Design the headrest for an open single-seat aircraft, two a year. It stands on a seat back that ends at z = 1,268 mm above the floor, 244 mm wide there and reaching from about x = −365 to −250 mm (x forward), and it is lowered over a metal hoop 50 mm deep, from x = −325 to −275 mm, whose legs are 25 mm thick with their middles at y = ±82.5 mm at that height. The hoop's crown carries a satellite receiver with a compass, up to z = 1,520 mm, whose 4 mm lead comes up along a leg; the pilot's head may push back with 300 N, and the whole aircraft must stay under 1.8 m.

The receiver has to see the sky and its compass must not be disturbed, so the cover can't be metal. I print it in PA12 as one hollow piece with a 2.5 mm skin. It narrows upward to 1,580 mm, which clears the receiver.

It needs no inner ribs. A closed floor, 3 mm thick, stiffens the lower edge and gives the glue a broad face on the seat back.

The hoop enters through a slot in this floor, 65 × 202 mm. Its front edge is only 0.5 mm ahead of the hoop. If the shell gives by that much when the head pushes back, the floor meets both legs, and the metal helps the glue to carry the load. Two legs of 25 mm on a 3 mm edge give 150 mm², so 300 N is 2 MPa.

Elsewhere the slot is loose: 6 mm at each side, which lets the lead through, and 14.5 mm behind the hoop for the receiver's plug.

The model, in CadQuery:

```python
"""Headrest. The hoop, with the satellite receiver and its lead, passes through a slot in its floor, and backs it up."""

import math
from itertools import pairwise
import cadquery as cq

BAR = 40
TOP_CROSS_X = (-255, -100)
HOOP_D = 50
HOOP_W = 25
HOOP_R = 75
HOOP_TOP = 1410
HOOP_LEAN = 3
HOOP_FACE = TOP_CROSS_X[0] - BAR / 2
SEAT_WALL = 2.5
SEAT_RIB_T = 3
HULL_BASE = 400
BACK = [(HULL_BASE, -590, -190, -70, 272), (590, -516, -200, -92, 272), (660, -478, -203, -102, 270), (720, -447, -206, -114, 268),
        (780, -426, -210, -128, 263), (970, -394, -228, -190, 243),
        (1130, -372, -246, -226, 229), (1195, -366, -251, -234, 214), (1232, -365, -253, -242, 160), (1268, -365, -254, -248, 122),
        (1400, -365, -256, -251, 114), (1480, -362, -261, -257, 105),
        (1540, -350, -270, -267, 84), (1580, -332, -286, -284, 44)]  # z, rear, backrest, front of the bolsters, half width
SEAMS_Z = (767, 1020, 1268)


def evenly(rows, count):
    """Rows at even steps, on curves that pass through the given ones and never overshoot them."""
    steps = [math.hypot(b[0] - a[0], max(abs(v - u) for u, v in zip(a[1:], b[1:]))) for a, b in pairwise(rows)]
    rates = [[(v - u) / h for u, v in zip(a, b)] for (a, b), h in zip(pairwise(rows), steps)]
    slopes = [rates[0], *([2 * p * q / (p + q) if p * q > 0 else 0 for p, q in zip(a, b)] for a, b in pairwise(rates)), rates[-1]]
    out = []
    for i in range(count):
        s, k = i * sum(steps) / (count - 1), 0
        while k < len(steps) - 1 and s > steps[k]:
            s, k = s - steps[k], k + 1
        t, h = s / steps[k], steps[k]
        out.append([(1 + 2 * t) * (1 - t) ** 2 * a + t * (1 - t) ** 2 * h * p + t * t * (3 - 2 * t) * b + t * t * (t - 1) * h * q
                    for a, b, p, q in zip(rows[k], rows[k + 1], slopes[k], slopes[k + 1])])
    return out


def edge_normals(corners):
    return [cq.Vector(a.y - b.y, b.x - a.x, 0).normalized() for a, b in pairwise(corners + corners[:1])]


def inset(corners, depths):
    """An anticlockwise polygon with each edge moved inward by its own depth."""
    normals, out = edge_normals(corners), []
    for k, corner in enumerate(corners):
        m, n, a, b = normals[k - 1], normals[k], depths[k - 1], depths[k]
        cross = m.x * n.y - m.y * n.x
        out.append(corner + cq.Vector((a * n.y - b * m.y) / cross, (b * m.x - a * n.x) / cross, 0))
    return out


def blended(corners, reach):
    """A closed wire round a polygon whose corners are blended over that reach."""
    bends = []
    for k, corner in enumerate(corners):
        ways = [other - corner for other in (corners[k - 1], corners[(k + 1) % len(corners)])]
        before, after = (corner + way.normalized() * (reach * way.Length / math.hypot(way.Length, reach / 0.46)) for way in ways)
        bends.append((before, corner, after))
    return cq.Wire.assembleEdges([edge for bend, following in pairwise(bends + bends[:1])
                                  for edge in (cq.Edge.makeBezier(list(bend)), cq.Edge.makeLine(bend[2], following[0]))])


def lofted(polygons, reach, wall):
    """A smooth solid through level polygons, or the room inside its wall."""
    wires = []
    for k, corners in enumerate(polygons):
        lower, upper = polygons[max(k - 1, 0)], polygons[min(k + 1, len(polygons) - 1)]
        rise = upper[0].z - lower[0].z
        slopes = [(b - a).dot(n) / rise for a, b, n in zip(lower, upper, edge_normals(corners))]
        inner = inset(corners, [wall * math.hypot(1, slope) for slope in slopes])
        wires.append(blended(inner, reach - wall))
    return cq.Workplane(obj=cq.Solid.makeLoft(wires))


def backrest(wall=0.0):
    rows, polygons = evenly(BACK, 40), []
    rows[-1][0] -= wall
    for z, rear, face, bolster, w in rows:
        half = [(face, 0.5 * w), (bolster, 0.8 * w), (bolster - 0.03 * w, w), (rear + 0.17 * w, w), (rear, 0.7 * w)]
        polygons.append([cq.Vector(x, -y, z) for x, y in reversed(half)] + [cq.Vector(x, y, z) for x, y in half])
    return lofted(polygons, 36, wall)


def above(z):
    """A block that holds all of the seat above that height."""
    return cq.Workplane("XY", origin=(-350, 0, z)).box(700, 1000, 1700 - z, centered=(True, True, False))


def hoop_y(z):
    """Half the distance between the hoop's legs at that height."""
    lean = math.radians(HOOP_LEAN)
    return HOOP_R / math.cos(lean) + (HOOP_TOP - z) * math.tan(lean)


slot = (
    cq.Workplane("XY", origin=(HOOP_FACE + 0.5 - (HOOP_D + 15) / 2, 0, SEAMS_Z[2] - 1))
    .box(HOOP_D + 15, 2 * hoop_y(SEAMS_Z[2]) + HOOP_W + 12, SEAT_RIB_T + 2, centered=(True, True, False))
    .edges("|Z").fillet(3)
)

result = (
    backrest().intersect(above(SEAMS_Z[2]))
    .cut(backrest(SEAT_WALL).intersect(above(SEAMS_Z[2] + SEAT_RIB_T)))
    .cut(slot)
)
```
